Two of these plates, side by side, tilt a roll-holding tool through 90°. Datum is the tilt pivot, with x forward and z up, tool level. At x = 72 the plate joins the back of an upright tool plate that spans z = −38 to 114. At the pivot it takes a bearing housing with a 44.85 mm spigot and four M6 screws on a 66 mm circle. An air cylinder comes from above and pushes down on a 20 mm pin at (−157, −114) with 6.3 kN. The pin runs in a bush 23 mm outside and 15 long. The cylinder's fork has a 20 mm gap, is 80 mm deep from the pin, and swings round the plate from above to behind as the tool tilts. Indoors. 200 a year.

The fork's 20 mm gap settles the thickness: 19 mm plate leaves about half a millimetre a side and houses the 15 mm bush. That makes it strong enough. At its root, about 60 mm across, the arm sees at most 6.3 kN × 107 mm = 670 Nm, which is about 60 MPa.

The outline follows the loads. A 118 mm straight front edge gives a long weld to the tool plate, a broad middle surrounds the bearing, and an arm tapers down and back to the pin. Its end is rounded at 24 mm, so the fork can swing from above to behind without touching. I laser-cut it from S355. The pivot hole is drilled through both plates after welding, and the bush holes are reamed then too, so each pair shares one axis.

The part in CadQuery (millimetres):

```python
"""Crank plate, drawn flat about the tilt pivot: x runs forward, y is the brief's z, and the thickness runs along z."""

import math
import cadquery as cq

T19 = 19.05
CRANK_PIN = (-157, -114)
CRANK_EYE = 24
EYE_BUSH = (20, 23, 15)
BEARING_SPIGOT = 45
BEARING_PCD = 66
FRONT_AT = 72


def polar(r, angle):
    return r * math.cos(math.radians(angle)), r * math.sin(math.radians(angle))


def circle_of(pcd, count, start=0):
    return [polar(pcd / 2, start + 360 * k / count) for k in range(count)]


def outline(points, thickness):
    """A flat outline, extruded; a third number rounds that corner."""
    body = cq.Workplane("XY").polyline([p[:2] for p in points]).close().extrude(thickness)
    for p in points:
        if len(p) == 3:
            corner = cq.selectors.NearestToPointSelector((p[0], p[1], thickness / 2))
            body = body.edges("|Z").edges(corner).fillet(p[2])
    return body


BEARING_SCREWS = circle_of(BEARING_PCD, 4, 45)

tip = cq.Vector(*CRANK_PIN) + cq.Vector(*polar(CRANK_EYE / math.sin(math.radians(10.5)), 210))
plate = outline(
    [
        (FRONT_AT, -28),
        (FRONT_AT, 90),
        (25, 90, 25),
        (-44, 42, 40),
        (-90, -37, 150),
        (tip.x, tip.y, CRANK_EYE),
        (-86, -124, 60),
        (-26, -54, 40),
        (30, -46, 40),
    ],
    T19,
)
plate = (
    plate.faces(">Z")
    .workplane(origin=(0, 0, 0))
    .pushPoints([(0, 0)])
    .hole(BEARING_SPIGOT)
    .pushPoints([CRANK_PIN])
    .hole(EYE_BUSH[1])
    .pushPoints(BEARING_SCREWS)
    .hole(6)
)

result = plate
```
